A square steel column, 40 × 40 × 1.5 mm, carries the upper half of a waiter figure. It is to stand on a 4 mm steel deck and come off again for repair. Design the foot that joins them.

The deck has four 9 mm holes for M8 screws on an 80 mm square, centred on the column, and a 38 mm hole in the middle. A cable loom rises through that hole into the column and must not chafe; the bushing for it snaps into a 32 mm hole, with its head below, and comes for all usual panel thicknesses. At worst, with a full tray and a guest leaning on it, the column brings down 67 N m of bending. The column is welded. 200 a year, dry indoor use.

The column is welded, so its foot should be weldable too: a flat S235 plate, laser-cut and coated together with the column.

Thickness follows from the bending. About the column's far wall, the two screws in tension stand 60 mm away and pull 67/0.06 = 1,120 N. They sit 20 mm outside the near wall, so the plate bends with 22,300 N mm there. Across 104 mm, a 4 mm plate has 277 mm³, which gives 81 MPa against 235. The bushing comes for 4 mm too.

The plate is 104 mm square, 12 mm beyond the screws' centres, with 12 mm corner radii. The 32 mm bore lies inside the column's 37 mm opening, so the bushing's barb has room to spring out. The four holes are 9 mm. An M8 head stays more than 20 mm from the column's nearest corner, which leaves room for the weld.

The model, in CadQuery:

```python
"""Column flange."""

import cadquery as cq

CLEAR = {3: 3.4, 4: 4.5, 5: 5.5, 6: 6.6, 8: 9}  # clearance holes, ISO 273 medium
PLATE_T = 4
FLANGE_W = 104
FLANGE_HOLES = 80
FLANGE_BORE = 32

flange = (
    cq.Workplane("XY")
    .rect(FLANGE_W, FLANGE_W)
    .extrude(PLATE_T)
    .edges("|Z")
    .fillet(12)
    .faces(">Z")
    .workplane(origin=(0, 0, PLATE_T))
    .hole(FLANGE_BORE)
    .rarray(FLANGE_HOLES, FLANGE_HOLES, 2, 2)
    .hole(CLEAR[8])
)

result = flange
```
